We need the moving jaw of a children's vise. A wooden screw pushes it, and two rods guide it.

Datum: the screw axis on the clamping face, X sideways, Y up.
- The screw passes through on an 18.5 mm plain journal. A 25 mm head bears on the child's side and a 23 mm collar follows on the clamping side, with 13.5 mm between them. The screw must turn freely.
- Two 9.9 mm rods are fixed in from the clamping side at (±46, -20). Their ends should not show.
- The fixed face opposite reaches from Y = -30 to 29. Nothing may rise above Y = 29, the work surface.
- An end panel begins at X = 67, its front edge flush with the fixed face. Stay short of it.

The screw pushes with up to 320 N, and work may sit at the very end of the jaw. Children's hands are always on it. Yearly need: 20,000.

With 13.5 mm between head and collar, a 13 mm beech board leaves 0.5 mm of end play, so the screw turns freely and still draws the jaw back. It is 120 long and 58 high, which stops 7 mm short of the panel and ends level with the work surface.

The worst case is work at one end: 320 N at 60 mm. Across the middle the bore leaves 39 mm of height, so the stress is 320 × 60 / (39 × 13² / 6) = 17 MPa. That is safe with the grain running lengthwise.

The bore is 19 mm, 0.5 over the journal. The head bears on the ring between 19 and 25 mm, at about 1.5 MPa. Rod seats are 10 mm in diameter and 10 deep, leaving 0.1 mm for glue and 3 mm of unbroken wood in front.

It is routed from both sides, so that both outer rims get a 2 mm radius; the corners have 3 mm. Varnish stays out of the seats.

The part in CadQuery (millimetres):

```python
"""Jaw. Lies on its clamping face."""

import cadquery as cq

BOARD_T = 13
JAW_L, JAW_H, JAW_CORNER, JAW_EDGE = 120, 58, 3, 2
JAW_BORE = 19
ROD_D = 10
ROD_SEAT = 10
RODS = [(side * 46, -20) for side in (-1, 1)]  # from the spindle


def rims(part):
    """The edges of the lowest and the highest face."""
    return part.faces("<Z or >Z").edges()


jaw = (
    cq.Workplane("XY")
    .rect(JAW_L, JAW_H)
    .extrude(BOARD_T)
    .edges("|Z")
    .fillet(JAW_CORNER)
)
jaw = rims(jaw).fillet(JAW_EDGE)

bore = cq.Workplane("XY").circle(JAW_BORE / 2).extrude(BOARD_T)
rod_seats = cq.Workplane("XY").pushPoints(RODS).circle(ROD_D / 2).extrude(ROD_SEAT)

result = jaw.cut(bore).cut(rod_seats)
```
